A planetary gear's output carrier has to drive a 65-tooth wheel beside it, 6.5 times slower, in a prosthetic hand. Measured along the shaft from its free end, two shielded 683 ball bearings (bore 3) stand at 0 to 3 mm and 7.3 to 10.3 mm. The carrier follows to 12.8 mm, with a Ø2.8 bore that has one flat 1.1 mm from the axis.

The wheel runs between 3.3 and 6.5 mm, module 0.4, profile shift -0.4, its axis 15 mm away. On the side away from the wheel, a half-round notch leaves Ø8 of room there. The first bearing comes off with a cover plate, so it must slide; the second stays on. An overload clutch limits the torque to 0.23 N m, at up to 290 rpm. Make 600 a year for a million grips each.

Ten teeth give the 6.5:1. With so few, the profile shift is +0.4, which all but avoids undercut, balances the wheel's -0.4 and thickens the root to Ø3.32. The collar beside the teeth is Ø3.3, just under that root, so the hob passes over it. The teeth run from 3.2 to 6.8 mm and overhang the wheel at both ends.

At 0.23 N m the mesh pushes with about 120 N. Carried between the two bearings, that bends the Ø3.3 core with some 65 MPa. 16MnCr5, hobbed and case-hardened, gives hard flanks over a tough core.

Both bearing seats are ground to 2.99 mm. The first slides out of the cover's bearing; on the second, retaining compound fixes the ring. A press fit would be too tight there: a 683's bore may be up to 8 µm under 3 mm, so a 3.006 mm seat would squeeze by 6 to 14 µm, which can take up all the bearing's play. Even k5, 3.000 to 3.004 mm, would squeeze by up to 12 µm. At 2.99 mm there are 2 to 10 µm of clearance, which the compound fills. The last 2.5 mm is Ø2.816 with a flat, pressed into the carrier so that the flat takes the torque.

The model, in build123d:

```python
"""Output pinion. z = 0 is its free end, in the cover plate's bearing."""

from math import acos, cos, degrees, pi, radians, sin, tan
from build123d import *

LEAD_IN = 0.2  # chamfer on small turned edges
KEY_PRESS = 0.016
BEARING_SLIDE = 0.01  # under the nominal bore, just looser than g6: the cover plate's bearing comes off with the plate, and retaining compound fixes the other
SPIGOT_D = 14
UPRIGHT_T = 4.3
SIDE_Y = -21.5  # inner face of the cover plate
PAD_H = 1
UPRIGHT_Y = SIDE_Y + PAD_H
OUTPUT_PINION = (0.4, 10, 0.4)
PRESSURE_ANGLE, BACKLASH = 20, 0.03


def polar(r, angle, about=(0, 0)):
    return (about[0] + r * cos(radians(angle)), about[1] + r * sin(radians(angle)))


NOSE_Y = UPRIGHT_Y + UPRIGHT_T
BEARING_BORE = 3
BEARING_W = 3
RING_BORE = 15.7
FLOAT = 0.1
CARRIER_T = 1.8
CARRIER_HUB = 0.7
PINION_COLLAR_D = 3.3
KEY_D = 2.8
KEY_FLAT = 1.1
WHEEL_W = 3.2


def half_section(outside, inside=(), start=0, edge=LEAD_IN, sharp=()):
    """Half of a turned piece about Z, from steps (diameter, length); its outer corners are chamfered, except those on the diameters in sharp."""

    def stairs(steps):
        z, points = start, []
        for d, length in steps:
            points += [(d / 2, z), (d / 2, z + length)]
            z += length
        return points

    corners = stairs(outside) + stairs(inside or [(0, sum(length for d, length in outside))])[::-1]
    points = []
    for before, here, after in zip(corners[-1:] + corners[:-1], corners, corners[1:] + corners[:1]):
        a, b = Vector(before) - Vector(here), Vector(after) - Vector(here)
        size = min(edge, 0.4 * a.length, 0.4 * b.length)
        if here[0] and b.cross(a).Z > 0 and size > 0.07 and 2 * here[0] not in sharp:
            points += [Vector(here) + a.normalized() * size, Vector(here) + b.normalized() * size]
        else:
            points.append(Vector(here))
    return Plane.XZ * Face(Wire.make_polygon(points))


def gear_face(gear, inner=False):
    """Involute teeth, one of them on +X; inner gives the opening of a ring gear."""
    module, teeth, shift = gear
    pitch_r, alpha = module * teeth / 2, radians(PRESSURE_ANGLE)
    base_r = pitch_r * cos(alpha)
    root_r = RING_BORE / 2 if inner else pitch_r + module * (shift - 1.25)
    tip_r = pitch_r + module * (shift + (1.25 if inner else 1))
    thick = module * (pi / 2 + 2 * shift * tan(alpha)) + (BACKLASH if inner else -BACKLASH)

    def half(r):
        roll = acos(min(base_r / r, 1))
        return degrees(thick / 2 / pitch_r + tan(alpha) - alpha - tan(roll) + roll)

    low = max(root_r, base_r)
    radii = [low + (tip_r - low) * (k / 4) ** 1.5 for k in range(5)]
    edges = []
    for k in range(teeth):
        at, step = 360 * k / teeth, 360 / teeth
        rising, falling = [polar(r, at - half(r)) for r in radii], [polar(r, at + half(r)) for r in radii[::-1]]
        feet = polar(root_r, at - half(low)), polar(root_r, at + half(low))
        edges += [Edge.make_line(feet[0], rising[0])] if root_r < low else []
        edges += [Edge.make_spline([Vector(p) for p in rising]), Edge.make_three_point_arc(rising[-1], polar(tip_r, at), falling[0]), Edge.make_spline([Vector(p) for p in falling])]
        edges += [Edge.make_line(falling[-1], feet[1])] if root_r < low else []
        edges.append(Edge.make_three_point_arc(feet[1], polar(root_r, at + step / 2), polar(root_r, at + step - half(low))))
    return Face(Wire(edges))


def lifted(face, z):
    return Pos(0, 0, z) * face


def flat_cutter(flat, z0, z1):
    """What a key flat takes off the -X side of a shaft."""
    return Pos(-flat, 0, z0) * Solid.make_box(SPIGOT_D, 2 * SPIGOT_D, z1 - z0, Plane((-SPIGOT_D, -SPIGOT_D, 0)))


collar = NOSE_Y - UPRIGHT_Y
key_z = BEARING_W + collar + BEARING_W
key_l = CARRIER_HUB + CARRIER_T
with BuildPart() as pinion:
    revolve(half_section([(BEARING_BORE - BEARING_SLIDE, BEARING_W + FLOAT), (PINION_COLLAR_D, collar - FLOAT), (BEARING_BORE - BEARING_SLIDE, BEARING_W), (KEY_D + KEY_PRESS, key_l)], sharp=(PINION_COLLAR_D,)), Axis.Z)
    add(flat_cutter(KEY_FLAT, key_z, key_z + key_l), mode=Mode.SUBTRACT)
    extrude(lifted(gear_face(OUTPUT_PINION), BEARING_W + 2 * FLOAT), WHEEL_W + 4 * FLOAT, dir=(0, 0, 1))

result = pinion.part
```
